The motor and belt box in a robot's elbow is open on top for service and needs a lid, tight to IP54. Lengths are from the elbow axis. The box's milled top face is 84 mm wide and runs from about 78 in front to 74 behind, with front corners of radius 5. Its side walls are only 4.5 mm thick; its four corners are solid. The motor's bracket ends 2 mm below that face. A foam strip 6 mm wide goes under the lid's edge, squeezed from 1.5 to 1 mm, and pushes back with about 50 kPa; a 1 mm shim ring at each screw keeps that gap. Behind, the box is open too, between its corners: an upright cover with its own foam closes it and seals against the lid's rear edge. We build 300 a year.

Screws can only go in the corners: an M3 thread in a 4.5 mm wall would leave 0.75 mm a side. That makes four M3 screws, 139 mm apart lengthwise, and the lid must hold the foam down between them.

Only 4.5 mm of each long strip's width has wall under it, so the two push with 2 × 4.5 × 0.05 = 0.45 N/mm. A 3 mm aluminium plate 84 mm wide bows by about 0.17 mm under that, which keeps more than half of the foam's 0.5 mm squeeze. A 2 mm plate is over three times as flexible and would give most of it away.

The lid is flat 5052, laser-cut, with its holes drilled and countersunk in a jig, then tumbled and painted. It is as wide as the box, and its front corners repeat the 5 mm radius. Its rear edge is square and flush with the box at 74 mm, because the rear cover's foam presses on it.

The model, in FreeCAD:

```python
"""Elbow lid."""

import FreeCAD as App
import Part
from FreeCAD import Vector

CLEAR = {3: 3.4, 4: 4.5, 5: 5.5, 6: 6.6, 8: 9, 10: 11}
BARREL_REAR = 74
TOP_HALF = 42
TOP_FRONT = -78
TOP_CORNER = 5
LID_THICK = 3


def countersunk(at, m, depth):
    r = CLEAR[m] / 2
    wide = 1.12 * m + 0.05
    sink = wide - r
    hole = Part.makeCylinder(r, depth - sink, at - Vector(0, 0, depth))
    head = Part.makeCone(r, wide, sink, at - Vector(0, 0, sink))
    return hole.fuse(head)


LID_SCREWS = [Vector(x, side * (TOP_HALF - 5.5), LID_THICK) for x in (TOP_FRONT + 6.5, BARREL_REAR - 6.5) for side in (1, -1)]
LID_CUTS = [countersunk(at, 3, LID_THICK) for at in LID_SCREWS]

x0 = TOP_FRONT + 0.5
lid = Part.makeBox(BARREL_REAR - x0, 2 * TOP_HALF, LID_THICK, Vector(x0, -TOP_HALF, 0))
corners = [e for e in lid.Edges if e.BoundBox.XMax < x0 + 0.01 and abs(e.CenterOfMass.y) > TOP_HALF - 0.01]
lid = lid.makeFillet(TOP_CORNER, corners)

result = lid.cut(LID_CUTS)
Part.show(result)
```
